In a rack-lifting vehicle two cross shafts must rock together, 30 degrees each way. This rod joins an upright lever on one shaft to the same lever on the other, and a second rod does so on the far side. The lever pins are 16 mm thick and 200 mm apart; they turn in lined bushes, 18 mm outside and 12 mm long, that are pressed into the rod. Those 12 mm include a collar, 24 mm across and 1 mm thick, which lies between rod and lever. The load only pulls: 3.4 kN if one rod has to do the work of both while the laden vehicle brakes. Bolt heads stand 23 mm below the pins' lowest position. It works indoors in dust, and 1,600 are made a year.

A pull of 3.4 kN is little for steel, so the bushes set the size. I cut the rod from 12 mm S355 plate, so each bush is held over all the 11 mm behind its collar. The laser makes the outline; the two 18 mm eyes are drilled and reamed in one clamping, because the press fit and the 200 mm distance depend on them. Each has a 0.5 mm lead-in on both faces.

The eyes are 30 mm across, which leaves 6 mm of wall. Both walls together give 3400 / (2 × 6 × 12) = 24 MPa. The 15 mm shank sees 19 MPa, and 12 mm radii lead it into the eyes. At the lowest position the eyes pass 8 mm above the bolt heads. Zinc plating keeps off rust.

The model, in build123d:

```python
"""Tie rod."""

from build123d import *

SHAFT_Y = (-146, 54)
LINK_THICK = 12
EYE_D = 18
DOWN = (Align.CENTER, Align.CENTER, Align.MAX)
CUT = Mode.SUBTRACT
LEAD_IN = 0.5
FLIP = Rot(180, 0, 0)


def bore(d, deep):
    Cylinder(d / 2, deep, align=DOWN, mode=CUT)


def lead_in(d):
    Cone(d / 2 - LEAD_IN, d / 2 + LEAD_IN, 2 * LEAD_IN, align=DOWN, mode=CUT)


def seat_bore(d, deep):
    bore(d, deep)
    lead_in(d)


def eye_bore(d, thick):
    """Through a flat piece that stands on z = 0, with a lead-in on both sides."""
    with Locations((0, 0, thick), FLIP):
        seat_bore(d, thick)


long = SHAFT_Y[1] - SHAFT_Y[0]
first_eye = EYE_D

with BuildPart() as part:
    with BuildSketch() as flat:
        Rectangle(long, 15, align=(Align.MIN, Align.CENTER))
        for x, d in ((0, first_eye), (long, EYE_D)):
            with Locations((x, 0)):
                Circle(d / 2 + 6)
        fillet([v for v in flat.vertices() if abs(v.Y) > 1], 12)
    extrude(amount=LINK_THICK)
    for x, d in ((0, first_eye), (long, EYE_D)):
        with Locations((x, 0)):
            eye_bore(d, LINK_THICK)

result = part.part
```
